Drinks get spilt over a robot whose boards lie in its base. A steel plate roofs them; this cover lies over the plate, lets warm air out and looks tidy in the open slot above.

Measure from the plate's top face at the base's centre, x left and y rearward.

- The skirt round it is 377 x 384 mm inside, with corner radii of 42 mm.
- A laser scanner, 50 mm across, stands at y -70. Its window begins 8 mm above the plate and must see all round.
- Four posts pass through, with rounded ends and their long sides on the diagonals: 40 x 20 mm at x ±128, y -137, and 58 x 20 mm at x ±112, y 129.
- The fan blows up through a 57 mm hole in the plate at x 112, y 56. Liquid should not fall straight into it.
- The plate is 3 mm thick and can be reached from below before assembly.
- 2,000 a year; wiped daily.

The scanner sets the height. The lid's top lies 7 mm above the plate, 1 mm under the window. With a 2.5 mm wall, 4.5 mm remain beneath for air to spread from the fan.

The vents are 308 holes of 3.6 mm in a field centred at y 78. The field ends about 8 mm beside the fan's hole, so drops land on closed steel. Together the holes open about 3,100 mm², more than the fan's 2,550 mm². The gap under the lid is tighter: round the edge of the fan's hole it opens π x 57 x 4.5 = about 810 mm², a third of the hole, so the gap throttles the fan, not the vents. The base's heat, about 25 W, needs 2 l/s of air at a rise of 10 K. That passes the gap at 2.5 m/s and costs about 10 Pa, which a 60 mm fan can give.

The rim stops 1 mm above the plate, which lets liquid run out. Post openings have 0.6 mm of play all round, the scanner's hole 0.8 mm, and the outer edge follows the skirt with 0.4 mm, and about 0.8 mm at the rear.

It is moulded in ABS: so many holes and six bosses come free with each shot. The bosses stand on the plate and take 2.2 mm thread-forming screws from below, so no screw shows on top.

CAD program (build123d, mm):

```python
"""Base lid. z counts from the floor; the plate's top face lies at POST_Z = 147."""

from functools import cache
from math import radians, tan
from build123d import *

SIDES = (1, -1)  # left, right; the front is -y
UP = (Align.CENTER, Align.CENTER, Align.MIN)


def pair(*spots):
    """Each spot, and its mirror image on the right."""
    return [(side * x, *rest) for x, *rest in spots for side in SIDES]


def slope(angle):
    return tan(radians(angle))


SHELL_WALL = 3
WALL = 2.5
RIB = 1.5
GAP = 0.4
DRAFT = 1
TINY_BOSS_D = 4.8
TINY_PILOT_D = 1.7
THICK = 4
PLATE = 3
CORNER_R, BOW = 45, 12
BASE_X, BASE_Y = 132, 136  # centres of the corner rounds
LID_Z = 154
LOWER_Z = 40
PILLAR_L = 100
BED_Z = LOWER_Z + THICK
UPPER_Z = BED_Z + PILLAR_L
POST_Z = UPPER_Z + PLATE
LID_SCREWS = pair((50, -160), (160, 30), (36, 162))
VENT_Y, VENT_D, VENT_PITCH, VENT_COUNT = 78, 3.6, 7, (22, 14)
POST_T = 20
FRONT_POST, FRONT_POST_W = (128, -137), 40
REAR_POST, REAR_POST_W = (112, 129), 58
LIDAR_Y = -70
LIDAR_D = 50


def plan(x, front, rear, r):
    """The robot's plan: rounds of radius r about four corner centres, and a bowed side from each to the next."""
    centres = [(x, front), (x, rear), (-x, rear), (-x, front)]

    def on_round(k, angle):
        return Vector(centres[k % 4]) + Vector(0, -r).rotate(Axis.Z, 90 * k + angle)

    with BuildSketch() as sketch:
        with BuildLine():
            for k in range(4):
                corner = ThreePointArc(on_round(k, BOW), on_round(k, 45), on_round(k, 90 - BOW))
                TangentArc(corner @ 1, on_round(k + 1, BOW), tangent=corner % 1)
        make_face()
    return sketch.face()


def taper(d, height, draft=DRAFT / 2):
    """A boss that stands on z = 0, with d at its free end."""
    return Solid.make_cone(d / 2 + height * slope(draft), d / 2, height)


def hanging(spots, z):
    """Places at height z whose own z points down."""
    return [Pos(x, y, z) * Rot(180, 0, 0) for x, y in spots]


def standing(spots, z):
    return [Pos(x, y, z) for x, y in spots]


def post_places(at):
    """Both posts of a pair, each along its diagonal."""
    return [Pos(x, y) * Rot(0, 0, 45 if x * y > 0 else -45) for x, y in pair(at)]


POSTS = [(place, width) for at, width in ((FRONT_POST, FRONT_POST_W), (REAR_POST, REAR_POST_W)) for place in post_places(at)]


def post_openings():
    with BuildSketch() as sketch:
        for place, width in POSTS:
            with Locations(place):
                SlotOverall(width + 3 * GAP, POST_T + 3 * GAP)
    return sketch.sketch


@cache
def lid_form(inset=0):
    with BuildPart() as form:
        with BuildSketch(Plane.XY.offset(POST_Z + 1 - inset)):
            add(plan(BASE_X, -BASE_Y, BASE_Y - GAP, CORNER_R - SHELL_WALL - GAP - inset))
        extrude(amount=LID_Z - POST_Z - 1, taper=DRAFT)
    return form.part


with BuildPart() as lid:
    add(lid_form())
    add(lid_form(WALL), mode=Mode.SUBTRACT)
    with Locations(hanging(LID_SCREWS, LID_Z - WALL)):
        add(taper(TINY_BOSS_D, LID_Z - WALL - POST_Z, DRAFT))
    with Locations(standing(LID_SCREWS, POST_Z)):
        Cylinder(TINY_PILOT_D / 2, LID_Z - RIB - POST_Z, align=UP, mode=Mode.SUBTRACT)
    with BuildSketch(Plane.XY.offset(POST_Z)):
        add(post_openings())
        with Locations((0, LIDAR_Y)):
            Circle(LIDAR_D / 2 + 2 * GAP)
        with Locations((0, VENT_Y)), GridLocations(VENT_PITCH, VENT_PITCH, *VENT_COUNT):
            Circle(VENT_D / 2)
    extrude(amount=LID_Z - POST_Z, mode=Mode.SUBTRACT)

result = lid.part
```
